In a 3 kW laser head a 30 mm lens lies in a bore of 30 mm, with its front rim 22 mm inside the end face, backed by an O-ring of 2 mm cord that should be squeezed to 1.6. A second block is screwed to that end face and has its own 30 mm seat, 4 mm deep, on the beam's axis; this part fills the space between lens and block, holds the lens against its ring, and lines the two blocks up. The lens bulges 2 mm toward it within 25 mm, the beam is 20 mm across, nothing may shed dust or fume, and 100 are needed a year.

The length does the work: 22 + 4 = 26 mm. When the blocks close, the sleeve pushes the lens back until the O-ring stands at 1.6 mm. An error of 0.1 mm in length changes the squeeze of 0.4 mm by a quarter, from 20 % of the cord to 15 or 25 %, which still seals; turning holds that length easily, and no threaded ring has to be tightened against glass.

Outside it is 29.96 mm, 0.04 less than the bores, so it slides by hand and still centres one block on the other. The bore is 26 mm. That clears the lens's bulge by 0.5 mm and the beam by 3, and leaves a rim of 1.6 mm, inside the chamfer, to press on the glass. Edges of 0.4 mm outside help it start in both seats.

I turn it from 6061 tube. A plastic spacer would be cheaper, but stray laser light could make it smoke, and the fume would settle on the lens.

The model, in FreeCAD:

```python
"""Lens sleeve."""

import FreeCAD as App
import Part
from FreeCAD import Vector

FIT = 0.04  # play of a spigot in its H7 seat
BEAM_D = 26
OPTIC_D = 30
LENS_SLEEVE = 26


def round_body(profile):
    """Revolves a profile of (radius, height) about the Z axis."""
    points = [Vector(r, 0, z) for r, z in profile]
    face = Part.Face(Part.makePolygon(points + points[:1]))
    return face.revolve(Vector(0, 0, 0), Vector(0, 0, 1), 360)


LENS_SPACER = [
    (BEAM_D / 2, 0),
    (OPTIC_D / 2 - 0.4, 0),
    (OPTIC_D / 2 - FIT / 2, 0.4),
    (OPTIC_D / 2 - FIT / 2, LENS_SLEEVE - 0.4),
    (OPTIC_D / 2 - 0.4, LENS_SLEEVE),
    (BEAM_D / 2, LENS_SLEEVE),
]

result = round_body(LENS_SPACER)
Part.show(result)
```
